Outer skin for the closed side and the underside of a delivery robot's cabinet, against rain and road spray. Origin: cabinet centre; x toward the doors, y rearward, z up, in mm.

- Aluminium skeleton to cover: side rails at x = -270.5, floor bearers at z = -433.5.
- End walls: strips at y = ±368.5, lower corners rounded to 45.
- Roof sheet ends at z = 380 on the closed side; the door seal presses on the skin's inner face at x = 270.5, z = -390 to -396.
- Below: eight M8 screws at (±150, ±236) and (±150, ±306), two 9 mm pins at (0, ±306).
- A cover 264 x 234 must lift out through the middle of the underside. A sponge frame on the chassis, 15 mm wide, presses on the underside round this opening and keeps spray out.
- Stop button, 22 mm, on the side at y = -300, z = 320.
- Cam lock, 19 mm with 16 mm flats, at (215, -56); a 4 mm hexagon key for the door lock goes up from below at (259, -56).
- Water that gets in must run out.
- 40 yearly, without dedicated tools.

Side and underside are one sheet, so no seam lies in the lower corner where the wheels throw water. It is 1.5 mm 5052, which rolls to the 45 mm outside radius without cracking and bonds to the skeleton. Both long edges are rolled; the second ends at the door seal, only 0.5 mm past its curve. Rolls leave the end of a sheet flat, so the blank is cut 50 mm longer there and trimmed to z = -389.5 after rolling.

The side wall's ends are folded in by 20 mm, which gives the end strips a face to be bonded to. Reliefs stop these folds above the rolled corner. The top edge leaves a 0.6 mm joint to the roof.

The underside has an opening of 270 x 240, 3 mm clear all round the cover. Ten 11 mm holes pass the screws and pins with play, since the skeleton locates the cabinet and not the skin. Six 8 mm drains empty the bays between the bearers. The lock's hole keeps its two flats, so the barrel cannot be twisted round.

The key's hole lies in the rolled edge, so it is drilled in a jig after rolling. All the others are laser-cut in the flat.

The model, in build123d:

```python
"""Body wrap. Far wall and pan in one sheet; the wall's ends are folded in and bonded to the edge strips, and the reliefs are filled with the adhesive.
Each bay of the pan has a drain, the opening lets out the cover that lies below it, and the door lock's hexagon key has a hole in the rolled edge"""

import math
from build123d import *

HALF_BASE = 236
END_CROSS_Y = 306
MOUNT_X = 150
SHEET = 1.5
EDGE_BREAK, SHORT_EDGE = 0.3, 5  # on the cut edges that a hand meets
TUB_RIM = 20
FUSE_WAY = (224, 194)
CAB_X, CAB_Y, CAB_H, CAB_R = 272, 370, 870, 45
SEAM = CAB_H / 2 - CAB_R
IN_Y = CAB_Y - SHEET
IN_Z = CAB_H / 2 - SHEET
JOINT = 0.6
BAR = 30
WRAP_FLANGE = 20
PAN_WAY = (2 * MOUNT_X - BAR, FUSE_WAY[1] + 2 * TUB_RIM + 6)
DRAINS = ((212, 0), (75, -205), (75, 205))
DRAIN_D = 8
CAM_LOCK_X = 215
CAM_LOCK = (19, 16, 25)
ROD_X = 259
ROD_Y = -56
FRONT_STOP_AT = (-300, 320)


def outline(*corners):
    """A face through corners (x, y), or (x, y, radius) where the corner is rounded."""
    points, runs = [Vector(*c[:2]) for c in corners], []
    for k, (p, c) in enumerate(zip(points, corners)):
        if len(c) == 2 or not c[2]:
            runs.append([p])
            continue
        a, b = (points[k - 1] - p).normalized(), (points[(k + 1) % len(points)] - p).normalized()
        half = math.acos(a.dot(b)) / 2
        runs.append([p + a * (c[2] / math.tan(half)), p + (a + b).normalized() * (c[2] / math.sin(half) - c[2]), p + b * (c[2] / math.tan(half))])
    edges = []
    for run, after in zip(runs, runs[1:] + runs[:1]):
        if len(run) == 3:
            edges.append(Edge.make_three_point_arc(*run))
        if (after[0] - run[-1]).length > 1e-6:
            edges.append(Edge.make_line(run[-1], after[0]))
    face = Face(Wire(edges))
    return face if face.normal_at().Z > 0 else Face(Wire([e.reversed() for e in reversed(edges)]))


def folded(t, r, *path):
    """Section of a sheet t thick that lies on the left of path, bent to the inside radius r at each corner."""
    points = [Vector(*p) for p in path]
    ways = [(b - a).normalized() for a, b in zip(points, points[1:])]
    lefts = [Vector(-w.Y, w.X) for w in ways]
    right, left = [path[0]], [tuple(points[0] + lefts[0] * t)[:2]]
    for k in range(1, len(path) - 1):
        inward = ways[k - 1].cross(ways[k]).Z > 0
        across = points[k] + (lefts[k - 1] + lefts[k]) * (t / (1 + lefts[k - 1].dot(lefts[k])))
        right.append((*path[k], r + t if inward else r))
        left.append((across.X, across.Y, r if inward else r + t))
    return outline(*right, path[-1], tuple(points[-1] + lefts[-1] * t)[:2], *reversed(left))


def flange(a, b, up, t, height, lip=0):
    """Folds a wall up from the edge a to b of a sheet's outer face (the sheet lies on its left), with a lip outward, or inward if negative."""
    a, b = Vector(a), Vector(b)
    plane = Plane(a, x_dir=(b - a).cross(Vector(up)), z_dir=a - b)
    level = height - t * (lip > 0)
    top = [(2 * t, level), (2 * t + lip, level)] if lip else [(2 * t, height)]
    extrude(plane * folded(t, t, (-1, 0), (2 * t, 0), *top), amount=(b - a).length, dir=(b - a).normalized())


def break_edges(sheet, size, but=lambda edge: False):
    """Chamfers the cut edges of a sheet or tube, but for the short ones in its corners and reliefs and those that but picks. A size of 0 leaves it as cut."""
    if not size:
        return
    normals = {edge: [] for edge in sheet.edges() if edge.length > SHORT_EDGE and not but(edge)}
    for face in sheet.faces():
        for edge in (edge for edge in face.edges() if edge in normals):
            normals[edge].append(face.normal_at(edge @ 0.5))
    chamfer([edge for edge, sides in normals.items() if abs(sides[0].dot(sides[-1])) < 0.5], size)


def rod(d, start, end, at=((0, 0),), plane=Plane.XY, mode=Mode.ADD):
    """Round bosses at places on a plane, from start to end along its normal."""
    for u, v in at:
        extrude(plane * Pos(u, v, start) * Face(Wire.make_circle(d / 2)), amount=end - start, mode=mode)


def drill(d, start, end, at=((0, 0),), plane=Plane.XY):
    rod(d, start, end, at, plane, Mode.SUBTRACT)


def block(xs, ys, zs, r=0, plane=Plane.XY, mode=Mode.ADD):
    """A box between the given bounds on a plane, its upright edges rounded to r."""
    corners = [(xs[0], ys[0], r), (xs[1], ys[0], r), (xs[1], ys[1], r), (xs[0], ys[1], r)]
    extrude(plane * Pos(0, 0, zs[0]) * outline(*corners), amount=zs[1] - zs[0], mode=mode)


def span(size, middle=0):
    return middle - size / 2, middle + size / 2


def pair(x, y):
    return [(-x, y), (x, y)]


FRONT, SIDE = Plane.XZ, Plane.YZ  # (x, z) toward -y, and (y, z) toward +x
MOUNTS = [(x, s * y) for x in span(2 * MOUNT_X) for s in (-1, 1) for y in (HALF_BASE, END_CROSS_Y)]
PINS = [(0, y) for y in span(2 * END_CROSS_Y)]


def cam_lock_section(play=0):
    thread, flats, _ = CAM_LOCK
    return (Face(Wire.make_circle((thread + play) / 2)) & Face.make_rect(flats + play, 2 * thread)).face()


broken = EDGE_BREAK

top, foot, fold = SEAM - 10 - JOINT, 4 - SEAM, IN_Y - 2 * SHEET
with BuildPart() as p:
    extrude(FRONT * folded(SHEET, CAB_R - SHEET, (-CAB_X, top), (-CAB_X, -CAB_H / 2), (CAB_X, -CAB_H / 2), (CAB_X, 0.5 - SEAM)), amount=IN_Y, both=True)
    wall = dict(plane=SIDE.offset(-CAB_X), mode=Mode.SUBTRACT)
    for s in (-1, 1):
        block(span(4 * SHEET, s * IN_Y), (foot - 1, top), (0, SHEET), **wall)
        block(span(6 * SHEET, s * IN_Y), (foot - 2, foot), (0, SHEET), 0.9, **wall)
        flange(*[(-CAB_X, s * fold, z) for z in (foot, top)[::s]], (1, 0, 0), SHEET, WRAP_FLANGE)
    drill(22.3, 0, SHEET, [FRONT_STOP_AT], wall["plane"])
    pan = dict(start=-CAB_H / 2, end=-IN_Z)
    drill(11, at=MOUNTS + PINS, **pan)
    drill(DRAIN_D, at=[q for drain in DRAINS for q in pair(*drain)], **pan)
    block(span(PAN_WAY[0]), span(PAN_WAY[1]), (-CAB_H / 2, -IN_Z), 3, mode=Mode.SUBTRACT)
    extrude(Pos(CAM_LOCK_X, ROD_Y, -IN_Z) * cam_lock_section(0.2), amount=SHEET, dir=(0, 0, -1), mode=Mode.SUBTRACT)
    break_edges(p.part, broken)
    drill(DRAIN_D, -CAB_H / 2, -SEAM, [(ROD_X, ROD_Y)])

result = p.part
```
